A ram of 54.9 mm diameter leaves an air cylinder upward through this part, which must guide it, seal 6 bar below it and keep dripping borated water out. Take the barrel's upper end face as datum: the barrel has a 62 mm bore and an M65 x 1.5 thread to 11 mm below it, behind a 66 mm seal bore 3 mm deep; the piston's shoulder must be stopped 14 mm below it; and a lid's gasket or a clamp of 70 mm bore fits the part up to 30 mm above it. The ram's tip, 127 mm above the datum, can carry 138 N sideways, and the piston has its own guide 36 mm below the datum. The need is 20 a year.

The side load decides where the guide goes. I set a 4 mm polymer strip 20 mm above the datum, 56 mm from the piston's guide. It then carries 138 × 163 / 56 = 400 N, or 1.8 MPa on its projected area. A strip lower down would carry more.

The wiper sits above the strip, 26 mm up, to meet the water first, and the O-ring 10 mm below the datum, next to the pressure. The bore is 0.5 mm larger than the ram, so that metal stays off metal.

The part is turned from aluminium 6061, with bore, grooves and threaded spigot in one chucking so that they run true. The spigot goes on past its thread to 14 mm depth, where its end stops the piston. The outside is 70 mm, to suit clamp and lid. Two 4.2 mm holes take a pin spanner.

The model, in build123d:

```python
"""Gland. Heights are counted from the ram's tip, up being positive; the datum, the barrel's upper end face, is at z = -127."""

import math
from build123d import *

RESERVE = 2
SEAL_DEPTH, SEAL_WIDTH, LEAD_IN = 1.7, 2.5, 0.5  # grooves for 2 mm cord
BAND_DEPTH, BAND_WIDTH, RUNNING_GAP = 1.55, 4.15, 0.5  # grooves for guide strips of 4 x 1.55, and the room that keeps metal off metal
BARREL_D = 70
BARREL_Z = (-247, -127)
BORE = 62
BARREL_THREAD = 65
GLAND_TOP, GLAND_SEAL_Z, GLAND_BAND_Z, WIPER_Z, WIPER_D = -97, -137, -107, -101, 61
RAM_D = 54.9
PISTON_TOP = -143
CUT = Mode.SUBTRACT


def polar(r, angle, centre=(0, 0)):
    return centre[0] + r * math.cos(math.radians(angle)), centre[1] + r * math.sin(math.radians(angle))


def outline(*corners):
    """A closed outline through (x, y) or (x, y, corner radius)."""
    if sum(a[0] * b[1] - b[0] * a[1] for a, b in zip(corners, corners[1:] + corners[:1])) < 0:
        corners = corners[::-1]
    with BuildSketch() as s:
        Polygon(*[c[:2] for c in corners], align=None)
        for c in corners:
            if len(c) > 2 and c[2]:
                fillet(s.vertices().sort_by_distance((c[0], c[1], 0))[0], c[2])
    return s.sketch


def half_section(points):
    """(diameter, z) or (diameter, z, chamfer), once round the section."""
    corners = []
    for before, p, after in zip(points[-1:] + points[:-1], points, points[1:] + points[:1]):
        here = Vector(p[0] / 2, p[1])
        ends = [here + (Vector(q[0] / 2, q[1]) - here).normalized() * p[2] for q in (before, after)] if len(p) > 2 else [here]
        corners += [(v.X, v.Y) for v in ends]
    return Plane.XZ * outline(*corners)


def turn(*points, at=Location(), mode=Mode.ADD):
    revolve((at * half_section(points)).faces(), Axis(at), mode=mode)


def groove(d, outside, z, width=SEAL_WIDTH):
    turn((d, z - width / 2), (outside, z - width / 2), (outside, z + width / 2), (d, z + width / 2), mode=CUT)


def seat(point, way):
    """The place of a hole's mouth or a screw's head; way points out of the hole."""
    return Location(Plane(point, z_dir=way))


def radial(r, angle, z, centre=(0, 0)):
    return seat((*polar(r, angle, centre), z), (*polar(1, angle), 0))


def hole(places, *wall):
    """Holes whose wall runs through (diameter, depth) from each seat."""
    with BuildPart(mode=Mode.PRIVATE) as tool:
        turn((0, -wall[0][1]), *[(d, -depth) for d, depth in wall], (0, -wall[-1][1]))
    add([place * tool.part.solid() for place in places], mode=CUT)


def drill(places, d, depth, above=0):
    hole(places, (d, -above), (d, depth))


gland_spanner_holes = [radial(BARREL_D / 2, a, BARREL_Z[1] + 7) for a in (0, 180)]


def spigot(d, z, way):
    """A fine thread of 1.5 pitch that stands out from a shoulder at z, with an O-ring in its relief."""
    return [(d - 2.4, z), (d - 2.4, z + 3 * way), (d, z + 3 * way), (d, z + 11 * way, 1)]


inside, low = RAM_D + RUNNING_GAP, PISTON_TOP + RESERVE
with BuildPart() as p:
    turn((inside, GLAND_TOP, LEAD_IN), (BARREL_D, GLAND_TOP, 1), (BARREL_D, BARREL_Z[1], LEAD_IN), *spigot(BARREL_THREAD, BARREL_Z[1], -1),
         (BORE - 0.4, BARREL_Z[1] - 11), (BORE - 0.4, low, 0.3), (inside, low, LEAD_IN))
    groove(RAM_D, RAM_D + 2 * SEAL_DEPTH, GLAND_SEAL_Z)
    groove(RAM_D, RAM_D + 2 * BAND_DEPTH, GLAND_BAND_Z, BAND_WIDTH)
    groove(RAM_D, WIPER_D, WIPER_Z, BAND_WIDTH)
    drill(gland_spanner_holes, 4.2, 4, 1)

result = p.part
```
